- The axle on which a drone's arm folds through 95°, by hand.
- It passes through two aluminium side walls, each 4.5 mm thick and 15.5 mm apart, with reamed 4.00 mm holes.
- Between them turns a fork 15.2 mm wide. It has two 2.5 mm prongs, 10.2 mm apart, also with 4.00 mm holes.
- At full thrust the fork presses on the axle with 330 N, shared by both prongs.
- The axle must stay still while the fork turns, and must not squeeze the walls together when secured.
- It must be possible to secure it from one side with a hand tool.
- Damp outdoor air. 2,000 a year.

Half of the 330 N acts at each prong, 3.65 mm from the middle of the wall beside it. That bends the pin with 165 × 3.65 = 600 N mm, or about 105 MPa in the shank's bored end. A solid 3 mm pin would see about 230 MPa, close to the yield of soft 303.

Stainless 303 resists damp and turns well. The pin is made in one chucking, and its 6 mm head keeps the size of the bar.

The first 4 mm under the head are 4.03 mm in diameter and press into one wall. The pin therefore can't spin while its screw is tightened. A short cone leads into the 3.96 mm shank, which gives the fork 0.04 mm of play.

The shank is 24.7 mm long, 0.2 mm more than the hinge is wide. A washer and screw in the M2.5 end thread clamp on the pin and leave the walls free.

The part in build123d (millimetres):

```python
"""Pivot pin."""

import math
from build123d import *

SCREW_D = 2.5
TAP_DRILL = 2.05
TAP_DEPTH, DRILL_DEPTH, DRILL_POINT = 5.5, 6.5, 118  # blind threads
PIN_D, PIN_PLAY = 4, 0.04  # the reamed holes, and the shank's play in them
PIVOT_PRESS, PIVOT_SEAT_L = 0.03, 4  # the pivot is pressed into the cheek under its head, so that its screw can be tightened
CHEEK_T = 4.5
CHEEK_PITCH = 20
CHEEK_OUT = (CHEEK_PITCH + CHEEK_T) / 2
PIVOT_HEAD_D, PIVOT_HEAD_T, END_PLAY, LEAD_IN = 6, 0.8, 0.2, 0.3
UP = (Align.CENTER, Align.CENTER, Align.MIN)
DOWN = (Align.CENTER, Align.CENTER, Align.MAX)


def blind_thread():
    """The room of a blind M2.5 hole that goes down from z = 0."""
    with BuildPart() as hole:
        Cylinder(SCREW_D / 2, TAP_DEPTH, align=DOWN)
        Cylinder(TAP_DRILL / 2, DRILL_DEPTH, align=DOWN)
        with Locations((0, 0, -DRILL_DEPTH)):
            Cone(0, TAP_DRILL / 2, TAP_DRILL / 2 / math.tan(math.radians(DRILL_POINT / 2)), align=DOWN)
    return hole.part


PIVOT_L = 2 * CHEEK_OUT + END_PLAY

thread = blind_thread()
with BuildPart() as pin:
    Cylinder((PIN_D - PIN_PLAY) / 2, PIVOT_L, align=UP)
    chamfer(pin.edges().sort_by(Axis.Z)[-1], LEAD_IN)
    Cylinder((PIN_D + PIVOT_PRESS) / 2, PIVOT_SEAT_L, align=UP)
    with Locations((0, 0, PIVOT_SEAT_L)):
        Cone((PIN_D + PIVOT_PRESS) / 2, (PIN_D - PIN_PLAY) / 2, LEAD_IN, align=UP)
    Cylinder(PIVOT_HEAD_D / 2, PIVOT_HEAD_T, align=DOWN)
    with Locations((0, 0, PIVOT_L)):
        add(thread, mode=Mode.SUBTRACT)

result = pin.part
```
